Needed: 5,000 blind end caps a year for a 40 mm air cylinder at 10 bar. Measure from the shoulder that the cap rests on, in a 42 mm seat.

Away from the chamber: a circlip bears on the cap at 4.35 mm, its lugs reaching in to 33.7 mm diameter. The housing's rear face is at 10 mm. Customers bolt that face to a flat plate, which the cap must never touch, though the circlip has 0.1 mm of play.

Towards the chamber: a 35 × 4 mm rubber pad stops the piston with up to 4.4 kN. Its face lies at 5.8 mm and gives by 1 mm. The pad's bore is 18 mm for the first 1.1 mm, then 19.2 mm. A nut measuring 15 mm over its corners sits behind the piston, and its stud reaches 2.7 mm past the shoulder before the pad gives. The O-ring is 39 × 1.5.

The stud ends beyond the shoulder, so the cap has to be hollow where the pad sits. A room 16 mm across and 9 mm deep takes the nut with 0.5 mm to spare at its corners. It ends 5.3 mm past the shoulder: 2.6 mm clear of the stud, or 1.6 mm with the pad squeezed. A floor of 4.2 mm remains.

The 26 mm boss that gives this depth stops at 9.5 mm. Even with the circlip's play taken up, it stays 0.4 mm below the mounting face.

Turned 6061-T6, anodised, suits a round part with a seal groove. That groove, 39.6 mm in diameter, squeezes the O-ring by 20 %. The pad rests on a face 1.8 mm in and snaps over a barb of 19 mm on an 18 mm neck. The spigot ends 2.1 mm below the pad's face, twice the expected squeeze.

CAD program (CadQuery, mm):

```python
"""Rear cap."""

import cadquery as cq

EDGE = 0.3  # broken edges and small lead-ins
LEAD_IN = 0.5
HOUSING_L = 101
PISTON_Y = 68.5  # its front face when retracted
DISC_RIM = 1.5
LAND = 1
CUP_GROOVE = 3.5
STEP = 1
HUB_L = 2.7
CORD_GROOVE = 2
CAP_D = 41.9
REAR_CAP_L = 10
CAP_GROOVE_D = 39.6
CAP_LAND = 0.9
CAP_NOSE = 0.2  # lead-in, on the radius
CAP_BOSS_D = 26
REAR_CAP_SINK = 0.5  # its boss stays under the rear mounting face, also when the air holds the cap against its circlip
PAD_SEAT_D = 36
NECK_D, NECK, BARB_D, BARB = 18, 1.1, 19, 0.8  # the pad snaps over this spigot, which ends 2.1 under its face
NUT_ROOM_D, NUT_ROOM = 16, 9  # in the rear cap
CLIP_GROOVE = 1.85
CLIP_EDGE = 3.8
PAD_T = 4
DISC_T = DISC_RIM + CUP_GROOVE + LAND + STEP
PISTON_L = 2 * DISC_T + HUB_L
PISTON_END = PISTON_Y + PISTON_L
REAR_SHOULDER = HOUSING_L - REAR_CAP_L
REAR_PAD_SEAT = REAR_SHOULDER - PAD_T - PISTON_END
CAP_BOSS = CLIP_EDGE + CLIP_GROOVE
SPIGOT = NECK + BARB


def cap_blank(length, pad_seat, sink=0):
    """The cap before its nut room is cut. z = 0 bears on the housing's shoulder, and +z points into the chamber; the boss ends sink under the housing's face."""
    top = pad_seat + SPIGOT
    outline = [
        (0, sink - length),
        (CAP_BOSS_D / 2 - LEAD_IN, sink - length),
        (CAP_BOSS_D / 2, sink - length + LEAD_IN),
        (CAP_BOSS_D / 2, CAP_BOSS - length),
        (CAP_D / 2, CAP_BOSS - length),
        (CAP_D / 2, -CAP_LAND - CORD_GROOVE),
        (CAP_GROOVE_D / 2, -CAP_LAND - CORD_GROOVE),
        (CAP_GROOVE_D / 2, -CAP_LAND),
        (CAP_D / 2, -CAP_LAND),
        (CAP_D / 2, -LEAD_IN),
        (CAP_D / 2 - CAP_NOSE, 0),
        (PAD_SEAT_D / 2, 0),
        (PAD_SEAT_D / 2, pad_seat),
        (NECK_D / 2, pad_seat),
        (NECK_D / 2, pad_seat + NECK),
        (BARB_D / 2, pad_seat + NECK),
        (BARB_D / 2, top - LEAD_IN),
        (BARB_D / 2 - LEAD_IN, top),
        (0, top),
    ]
    return cq.Workplane("XZ").polyline(outline).close().revolve(360, (0, 0), (0, 1))


result = (
    cap_blank(REAR_CAP_L, REAR_PAD_SEAT, REAR_CAP_SINK)
    .faces(">Z")
    .workplane(origin=(0, 0, 0))
    .hole(NUT_ROOM_D, NUT_ROOM)
    .faces(">Z")
    .edges(cq.selectors.RadiusNthSelector(0))
    .chamfer(EDGE)
)
```
